- This part passes torque between two gears of equal size, from a gearbox to the ball screw that raises a robot's leg.
- Both neighbours: module 2, 33 teeth, 20° pressure angle, 66 mm from this part's axis, nearly opposite each other. Their teeth stand from 1 to 16 mm above the datum.
- Datum: the top of a steel plate, with a fixed 16 mm pin standing in it.
- On the pin run a needle bush, 22 mm outside and 12 mm long, and under it a 1 mm thrust washer.
- The pin ends at 13.5 mm. A 24 mm washer, 2 mm thick, and a low M8 screw keep the part on.
- A cover lies at 23 mm.
- Torque passed on: 53 N m at peak, with the ball screw's friction, 180 rpm, in both directions; greased for life between overhauls.
- 400 a year.

Equal neighbours at 66 mm settle the teeth: 33 of module 2, and 15 mm wide like those they meet.

Each mesh carries 53 / 0.033 = 1.61 kN. Because the neighbours stand nearly opposite, the two forces add to about 3.2 kN on the pin. A tooth is bent one way by one neighbour and the other way by the next, so its 145 MPa reverses twice a turn. That speaks for 42CrMo4 with induction-hardened teeth.

The gear is turned and hobbed as a plain disc. The bush's bore is 21.98 mm, a light press fit, and is ground last to run true with the teeth. It is 12 mm long, the bush's own length.

Above it a 28 mm recess, 3 mm deep, takes the end washer, which therefore stays below the top of the teeth.

The model, in CadQuery:

```python
"""Lift idler. z runs up the pin's axis; the datum, the steel plate's top, lies at z = 863 (CROWN_TOP)."""

import math
import cadquery as cq

EDGE = 0.5  # lead-in chamfer on turned edges
SNUG = 0.02


def polar(r, angle):
    return (r * math.cos(math.radians(angle)), r * math.sin(math.radians(angle)))


CROWN_Z = 823
CROWN_T = 40
CROWN_TOP = CROWN_Z + CROWN_T
LIFT_MODULE = 2
LIFT_TEETH = 33
LIFT_BACKLASH = 0.12
LIFT_GEAR_Z = CROWN_TOP + 1
LIFT_GEAR_TOP = 879
BUSH_D = 22
BUSH_W = 12
BUSH_TOP = LIFT_GEAR_Z + BUSH_W


def tooth_gap(teeth, module, backlash, height):
    """One gap, on +x, of a 20 degree involute gear."""
    pitch_r, pressure = module * teeth / 2, math.radians(20)
    base_r, root_r, out_r = pitch_r * math.cos(pressure), pitch_r - 1.25 * module, pitch_r + 1.2 * module

    def half_gap(r):
        roll = math.acos(min(base_r / r, 1))
        return math.degrees((math.pi * module / 2 + backlash) / (2 * pitch_r) + math.tan(roll) - roll - math.tan(pressure) + pressure)

    radii = [root_r + (out_r - root_r) * (k / 6) ** 1.5 for k in range(7)]
    flank = cq.Edge.makeSpline([cq.Vector(*polar(r, -half_gap(r))) for r in radii])
    root_x = flank.startPoint().x
    fillet_r = (0.3 + 4 / teeth) * module  # as the hob leaves the root

    # halve the flank down to the point where the root fillet touches it
    low, high = 0.0, 1.0
    for _ in range(40):
        middle = (low + high) / 2
        if flank.positionAt(middle).x - fillet_r * flank.tangentAt(middle).y < root_x + fillet_r:
            low = middle
        else:
            high = middle
    flank = flank.trim(flank.paramAt(high), flank.paramAt(1.0))

    touch, along = flank.startPoint(), flank.tangentAt(0)
    root = cq.Vector(root_x, touch.y + fillet_r * along.x)
    tip = flank.endPoint()
    fillet = cq.Edge.makeTangentArc(touch, along * -1, root)
    outline = cq.Wire.assembleEdges(
        [
            cq.Edge.makeLine(cq.Vector(root.x, -root.y), root),
            fillet,
            flank,
            cq.Edge.makeLine(tip, cq.Vector(tip.x, -tip.y)),
            flank.mirror("XZ"),
            fillet.mirror("XZ"),
        ]
    )
    return cq.Solid.extrudeLinear(outline, [], cq.Vector(0, 0, height))


gap = tooth_gap(LIFT_TEETH, LIFT_MODULE, LIFT_BACKLASH, LIFT_GEAR_TOP - LIFT_GEAR_Z)
gaps = (
    cq.Workplane("XY", origin=(0, 0, LIFT_GEAR_Z))
    .polarArray(0, 180 / LIFT_TEETH, 360, LIFT_TEETH)
    .eachpoint(lambda loc: gap.moved(loc), True)
)

gear = (
    cq.Workplane("XY", origin=(0, 0, LIFT_GEAR_Z))
    .circle(LIFT_MODULE * (LIFT_TEETH + 2) / 2)
    .extrude(LIFT_GEAR_TOP - LIFT_GEAR_Z)
    .faces(">Z")
    .workplane()
    .cboreHole(BUSH_D - SNUG, 28, LIFT_GEAR_TOP - BUSH_TOP)
    # every turned edge but the inner corner of the counterbore
    .edges("%CIRCLE")
    .filter(lambda e: abs(e.Center().z - BUSH_TOP) > 1 or e.radius() < BUSH_D / 2)
    .chamfer(EDGE)
    .cut(gaps)
)

result = gear
```
